Design the front end piece of an 80 mm servo motor; it bolts the motor to a machine and carries the front bearing. Measure from the mounting face, rearward positive. The machine offers a register for a 70 h7 pilot, 3 mm high, and four M5 screws on a 90 mm circle at 45°, within an 80 mm square. The housing's front face lies at 8 mm, with a 75 K7 bore and four M4 threads at radius 41, 31.5° anticlockwise from the horizontal as seen from behind, and every 90°; their screws go in from the front and must end below the mounting face. The bearing, 20 x 47 x 14, starts at 5.5 and is held both ways; a 32 x 6 lip seal sits ahead of it. Live winding slopes from 26.6 at radius 24 to 24.5 at radius 32: keep 2 mm away. Loads are 428 N radial, 257 N axial and 11.5 N m, at about 100 °C and IP54. We need 20,000 a year.

The piece combines a plate, a pilot, a spigot and a deep bearing hub, and 20,000 a year pays for a die, so it is cast in A380. The pilot, faces, spigot and both seats are then turned, because casting alone cannot hold an h7 or H7 fit.

The bearing seat is 47 H7. Its shoulder is relieved inside about 40 mm, so only the outer ring touches. A circlip groove behind the bearing takes the rearward thrust. The hub ends at 23.5 with a 1.5 mm chamfer, about 2.7 mm from the winding.

Eight 2.5 mm ribs join hub and spigot over a web that is 3.5 mm thick at its thinnest. Four pockets in the pilot, 4 mm deep between 6 mm spokes, keep thick metal out of the casting. The M4 heads, 4 mm high, sink into 4.4 mm counterbores. The spigot's groove is 1.2 mm deep and squeezes a 1.5 mm O-ring by a fifth.

The part in build123d (millimetres):

```python
"""Front flange. Origin in the mounting face; z runs rearward, so sketches are seen from behind, y up."""

from math import cos, radians, sin, tan
from build123d import *

FRAME = 80
DRAFT = 1.5
CORE_DRAFT = 3
STOCK = 0.5                     # on the machined faces of the castings
LEAD_IN = 0.5
TIE_R, TIE_ANGLE = 41, 31.5     # M4 screws of the flange
TIE_CLEAR = 4.5
TIE_BORE = 7.5
TIE_SINK = 4.4
FLANGE_T, FLANGE_CORNER = 8, 8
PILOT_D, PILOT_H = 69.985, 3
MOUNT_PCD, MOUNT_D = 90, 6
POCKET_D0, POCKET_D1, POCKET_DEPTH, POCKET_CORNER, SPOKE = 39, 62.5, 4, 2, 6
SEAL_D, SEAL_W, SEAL_SINK = 32, 6, 0.5
SEAL_STOP_D = 29
FLANGE_WEB = 4.5                # station of the floor inside
FRONT_HUB_D, FRONT_HUB_END = 55, 23.5
HUB_GRIP_D, HUB_GRIP_L = 54, 10.5               # turned true, to hold the flange by
HUB_CHAMFER = 1.5
RIB_COUNT, RIB_T, RIB_END = 8, 2.5, 11
BORE_D = 75                     # the housing's bore, K7, which takes the spigot
SPIGOT_D, SPIGOT_ID, SPIGOT_H = BORE_D - 0.03, 68.5, 4.5
ORING_GROOVE_D = 72.6
ORING_GROOVE_W = 2
ORING_AT = 2.2
FRONT_BEARING, FRONT_BEARING_AT = (20, 28.6, 47, 14), 5.5
FRONT_BEARING_END = FRONT_BEARING_AT + FRONT_BEARING[3]
FRONT_SEAT_D = FRONT_BEARING[2] + 0.01
SHOULDER_D, SHOULDER_RELIEF = 41, 0.5
BORE_CLIP_GROOVE_D = 49.5
BORE_CLIP_GROOVE_W = 1.85
UP = (Align.CENTER, Align.CENTER, Align.MIN)


def polar(r, angle):
    return r * cos(radians(angle)), r * sin(radians(angle))


def slope(height, angle):
    return height * tan(radians(angle))


TIES = [polar(TIE_R, TIE_ANGLE + 90 * k) for k in range(4)]
MOUNTS = [polar(MOUNT_PCD / 2, 45 + 90 * k) for k in range(4)]


def turned(points):
    """A solid of revolution about z, from (diameter, z) corners."""
    with BuildPart(mode=Mode.PRIVATE) as body:
        with BuildSketch(Plane.XZ):
            Polygon(*[(d / 2, z) for d, z in points], align=None)
        revolve(axis=Axis.Z)
    return body.part


def tapered(d, z0, z1, draft):
    """A boss or core of diameter d at z0, which narrows toward z1."""
    return turned([(0, z0), (d, z0), (d - 2 * slope(abs(z1 - z0), draft), z1), (0, z1)])


def spigot_outline(face, way):
    """Corners of a finished spigot with its O-ring groove, from the joint face to its tip."""
    near, far = ORING_AT - ORING_GROOVE_W / 2, ORING_AT + ORING_GROOVE_W / 2
    corners = [(SPIGOT_D, 0), (SPIGOT_D, near), (ORING_GROOVE_D, near), (ORING_GROOVE_D, far), (SPIGOT_D, far),
               (SPIGOT_D, SPIGOT_H - LEAD_IN), (SPIGOT_D - 2 * LEAD_IN, SPIGOT_H)]
    return [(d, face + way * z) for d, z in corners]


def flange_casting():
    front, back, nose = -STOCK, FLANGE_T + STOCK, -PILOT_H - STOCK
    tip, hub_end = FLANGE_T + SPIGOT_H + STOCK, FRONT_HUB_END + STOCK
    with BuildPart() as casting:
        with BuildSketch(Plane.XY.offset(back)):
            RectangleRounded(FRAME, FRAME, FLANGE_CORNER)
        extrude(amount=front - back, taper=DRAFT)
        add(tapered(PILOT_D + 3 * STOCK, front, nose, CORE_DRAFT))
        add(tapered(SPIGOT_D + 3 * STOCK, back, tip, CORE_DRAFT))
        add(tapered(SPIGOT_ID, tip, FLANGE_WEB, CORE_DRAFT), mode=Mode.SUBTRACT)
        add(tapered(FRONT_HUB_D + 2 * slope(hub_end - FLANGE_WEB, DRAFT), FLANGE_WEB, hub_end, DRAFT))
        fillet([e for e in casting.edges().filter_by(GeomType.CIRCLE) if abs(e.center().Z - FLANGE_WEB) < 0.01], 1)
        # ribs between hub and spigot
        with BuildSketch(Plane.XY.offset(FLANGE_WEB)):
            with PolarLocations((FRONT_HUB_D + SPIGOT_ID) / 4 + 0.25, RIB_COUNT, 180 / RIB_COUNT):
                Rectangle((SPIGOT_ID - FRONT_HUB_D) / 2 + 2.5, RIB_T + 2 * slope(RIB_END - FLANGE_WEB, CORE_DRAFT))
        extrude(amount=RIB_END - FLANGE_WEB, taper=CORE_DRAFT)
        # four pockets between diagonal spokes
        with BuildSketch(Plane.XY.offset(nose)) as pockets:
            Circle(POCKET_D1 / 2)
            Circle(POCKET_D0 / 2, mode=Mode.SUBTRACT)
            for angle in (45, -45):
                Rectangle(FRAME, SPOKE, rotation=angle, mode=Mode.SUBTRACT)
            fillet(pockets.vertices(), POCKET_CORNER)
        extrude(amount=POCKET_DEPTH + STOCK, taper=CORE_DRAFT, mode=Mode.SUBTRACT)
        fillet([e for e in casting.edges() if abs(e.center().Z - (POCKET_DEPTH - PILOT_H)) < 0.01], 0.8)
        # cored seats and holes
        seal_floor = -PILOT_H + SEAL_SINK + SEAL_W - STOCK
        add(tapered(FRONT_SEAT_D - STOCK, hub_end, FRONT_BEARING_AT + STOCK, DRAFT), mode=Mode.SUBTRACT)
        add(tapered(SHOULDER_D, FRONT_BEARING_AT + STOCK, FRONT_BEARING_AT - SHOULDER_RELIEF, 30), mode=Mode.SUBTRACT)
        add(tapered(SEAL_D - STOCK, nose, seal_floor, CORE_DRAFT), mode=Mode.SUBTRACT)
        add(tapered(SEAL_STOP_D - STOCK, seal_floor, FRONT_BEARING_AT - SHOULDER_RELIEF, CORE_DRAFT), mode=Mode.SUBTRACT)
        with Locations(*MOUNTS):
            add(tapered(MOUNT_D - STOCK, front, back, CORE_DRAFT), mode=Mode.SUBTRACT)
        with Locations(*TIES):
            add(tapered(TIE_BORE - STOCK, front, TIE_SINK - STOCK, CORE_DRAFT), mode=Mode.SUBTRACT)
            add(tapered(TIE_CLEAR - STOCK, TIE_SINK - STOCK, back, CORE_DRAFT), mode=Mode.SUBTRACT)
    return casting.part


seal_floor, groove_end = -PILOT_H + SEAL_SINK + SEAL_W, FRONT_BEARING_END + BORE_CLIP_GROOVE_W
grip, tip, outside = FRONT_HUB_END - HUB_GRIP_L, FLANGE_T + SPIGOT_H, 1.5 * FRAME
with BuildPart() as flange:
    add(flange_casting())
    # what the lathe leaves: pilot, faces, spigot, bearing seat and seal seat
    add(turned([
        (SEAL_D + 2 * LEAD_IN, -PILOT_H), (PILOT_D - 2 * LEAD_IN, -PILOT_H), (PILOT_D, -PILOT_H + LEAD_IN), (PILOT_D, 0),
        (outside, 0), (outside, FLANGE_T), *spigot_outline(FLANGE_T, 1), (SPIGOT_ID - 4, tip),
        (SPIGOT_ID - 4, grip), (HUB_GRIP_D, grip), (HUB_GRIP_D, FRONT_HUB_END - HUB_CHAMFER), (HUB_GRIP_D - 2 * HUB_CHAMFER, FRONT_HUB_END),
        (FRONT_SEAT_D + 2 * LEAD_IN, FRONT_HUB_END), (FRONT_SEAT_D, FRONT_HUB_END - LEAD_IN),
        (FRONT_SEAT_D, groove_end), (BORE_CLIP_GROOVE_D, groove_end), (BORE_CLIP_GROOVE_D, FRONT_BEARING_END), (FRONT_SEAT_D, FRONT_BEARING_END),
        (FRONT_SEAT_D, FRONT_BEARING_AT), (SEAL_STOP_D, FRONT_BEARING_AT),
        (SEAL_STOP_D, seal_floor), (SEAL_D, seal_floor), (SEAL_D, -PILOT_H + LEAD_IN)]), mode=Mode.INTERSECT)
    with Locations(*MOUNTS):
        Cylinder(MOUNT_D / 2, FLANGE_T, align=UP, mode=Mode.SUBTRACT)
    with Locations(*TIES):
        Cylinder(TIE_CLEAR / 2, FLANGE_T, align=UP, mode=Mode.SUBTRACT)
        Cylinder(TIE_BORE / 2, TIE_SINK, align=UP, mode=Mode.SUBTRACT)

result = flange.part
```
